- A cover for a service opening in the front of a robot's hood, flush with the skin and opened by hand without tools.
- The opening is 122 x 31 mm in 2 mm painted steel.
- Behind it lies a welded frame with ledges level with the skin's back. At the robot's right end of the opening the frame has a notch 6 wide and the full 31 high.
- A single M4 thread in the frame lies 36 to the left of the middle. A captive knob with a 4 mm shank and a 9 mm shoulder screws into it; a 7 mm clip behind the cover keeps the two together, so that the knob also pulls the cover out. Round the thread the frame has a recess for the clip, 10 across and 2 deep.
- The cover mustn't turn while the knob is turned.
- Light handling only, 200 a year.

To lie flush on the ledges the cover has to be as thick as the skin, so it is 2 mm DC01. A gap of 0.6 all round makes it 120.8 x 29.8, which leaves room for paint and an easy fit by hand.

One knob alone would let the cover swing. Instead of a second screw I fold a tab at the right end, reaching 10 behind the outer face, into the frame's notch. It stands about 95 from the knob, so a small force there stops the turning.

The knob's hole is 4.5. The shank turns freely in it, and neither the 9 shoulder nor the 7 clip can pass, so the knob stays with the cover.

The outline and hole are laser-cut, and one bend on a press brake finishes the shape.

The part in OpenSCAD (millimetres):

```openscad
// Hatch. Its outer face is z = 0, x runs to the left; the captive knob holds it and draws it out, and the tab at its right end keeps it from turning.

$fn = 96;

SKIN_T = 2;
SKIN_BEND_R = 2;
HATCH_W = 122;
HATCH_H = 31;
HATCH_GAP = 0.6;
KNOB_Y = 36;
HATCH_TAB_L = 10;
CLEAR_4 = 4.5;
eps = 0.01;

x = HATCH_W / 2 - HATCH_GAP;

// Points of an arc about c, from angle a to angle b.
function arc(c, r, a, b, n = $fn / 4) =
    [for (i = [0:n]) let (w = a + (b - a) * i / n) c + r * [cos(w), sin(w)]];

// The section of the sheet: the plate along x, with the tab bent down at -x.
module folded(t, r) {
    bend = [-x + r + t, -r - t];
    polygon(concat(
        [[x, 0]],
        arc(bend, r + t, 90, 180),
        [[-x, -HATCH_TAB_L], [-x + t, -HATCH_TAB_L]],
        arc(bend, r, 180, 90),
        [[x, -t]]
    ));
}

difference() {
    rotate([90, 0, 0])
        linear_extrude(HATCH_H - 2 * HATCH_GAP, center = true)
            folded(SKIN_T, SKIN_BEND_R);
    translate([KNOB_Y, 0, -SKIN_T - eps])
        cylinder(d = CLEAR_4, h = SKIN_T + 2 * eps);
}
```
